The deck of a lifting cart is a 6 mm plate with a thin skirt. One of these members stiffens it along each long side.

- It runs between the skirt's end pieces, whose inner faces are 1,984 mm apart, and is welded under the deck plate.
- Sideways, from the cart's centre line: the lift's pins end at about 777 mm and need pliers beside them. A moving safety bar and its switches need the space beyond 910 mm.
- Downward it may use the skirt's 110 mm.
- Two 10 mm bearing plates, each 440 mm long, join its inner side and pass the load to the lift.
- With the deck raised, the lift supports it at two places 1,303 mm apart.
- While a load is being set down, 4.9 kN may rest at mid-length.
- 120 a year.

The 4.9 kN at mid-length bends the rib with 4.9 x 1.303 / 4 = 1.6 kN m. A rectangular tube of 80 x 60 x 6 mm has a section modulus of about 30,300 mm³ with its rounded corners, so the stress is 53 MPa and the sag 0.9 mm. S235 is ample, and the tube also resists the twist from loads near the deck's edge, which a flat bar or angle would not.

It stands with its 80 mm side upright, inside the 110 mm skirt. Its middle is 845 mm from the centre line. That leaves 38 mm beside the pins for pliers, and 35 mm on the other side before the safety bar's space begins. The flat inner wall gives the bearing plates a straight edge to weld to.

The only work is one saw cut at each end, to 1,984 mm.

CAD program (CadQuery, mm):

```python
"""Side rib."""

import cadquery as cq

DECK_L = 2000
DECK_RIM = (8, 110)  # a skirt of flat bar, behind which the safety bar rises
SIDE_RIB = (60, 80, 6)


def tube(width, height, wall, length):
    outer = (
        cq.Workplane("YZ")
        .rect(width, height)
        .extrude(length / 2, both=True)
        .edges("|X")
        .fillet(1.5 * wall)
    )
    bore = (
        cq.Workplane("YZ")
        .rect(width - 2 * wall, height - 2 * wall)
        .extrude(length / 2, both=True)
        .edges("|X")
        .fillet(0.5 * wall)
    )
    return outer.cut(bore)


length = DECK_L - 2 * DECK_RIM[0]

result = tube(*SIDE_RIB, length)
```
